A washing lance on a robot needs a hollow link between its head and its spray tube, both of which have M20 x 1.5 ports with 26 mm of thread and seal on a flat ring, 24 mm across, at the port's face. Water at 120 bar and 7 l/min flows through it, and it must follow the tube into a 40 mm opening, so that the lance goes at least 340 mm deep. The nozzle's tip is 311 mm below the link's lower shoulder, and a 300 N sideways knock there must not bend it; 600 are needed a year.

The knock decides the material. The body is 73 mm long, so the upper thread is 384 mm from the nozzle and takes 115 N m. Its relief groove is 17.8 mm outside and 12 inside, which gives 262 MPa. Water pressure pulls with 5.4 kN and adds 40. At about 300 MPa 6061 would yield, so I use 7075-T6.

The 12 mm bore passes the flow easily, and a larger one would thin the section that matters most.

Each stud is 24 mm long, 2 short of the port's thread, so the shoulder closes on its ring. The grooves let the thread run out before that shoulder.

The body is 28 mm across. It covers the 24 mm ring and clears the opening by 6 mm a side. Two flats, 24 mm apart, take a spanner. The piece is turned, and its flats are milled. Then the body is painted, with the studs, shoulders and bore masked, as paint would jam the threads and spoil the rings' seats.

The model, in CadQuery:

```python
"""Lance neck. Z = 0 is the upper shoulder, at the lance's head, and Z points down to the nozzle."""

import cadquery as cq

STOCK = 3  # a milled cut reaches 1 mm more than this above its face
STUD = 24
LANCE_NECK_LENGTH = 73

lead = 1
start, end = -STUD, LANCE_NECK_LENGTH + STUD

# The (radius, height) corners, with every proud edge chamfered
profile = [
    (10 - lead, start),
    (10, start + lead),
    (10, 0),
    (14 - lead, 0),
    (14, lead),
    (14, LANCE_NECK_LENGTH - lead),
    (14 - lead, LANCE_NECK_LENGTH),
    (10, LANCE_NECK_LENGTH),
    (10, end - lead),
    (10 - lead, end),
    (6 + lead, end),
    (6, end - lead),
    (6, start + lead),
    (6 + lead, start),
]
piece = cq.Workplane("XZ").polyline(profile).close().revolve(360, (0, 0, 0), (0, 1, 0))

# Thread reliefs
for z in (-3.5, LANCE_NECK_LENGTH):
    relief = cq.Workplane("XY", origin=(0, 0, z)).circle(17.8).circle(17.8 / 2).extrude(3.5)
    piece = piece.cut(relief)

# Spanner flats, 24 across
over = STOCK + 1
for side in (1, -1):
    flat = cq.Workplane("XY", origin=(side * (24 + over) / 2, 0, 28)).box(
        over, 48, 16, centered=(True, True, False)
    )
    piece = piece.cut(flat)

result = piece
```
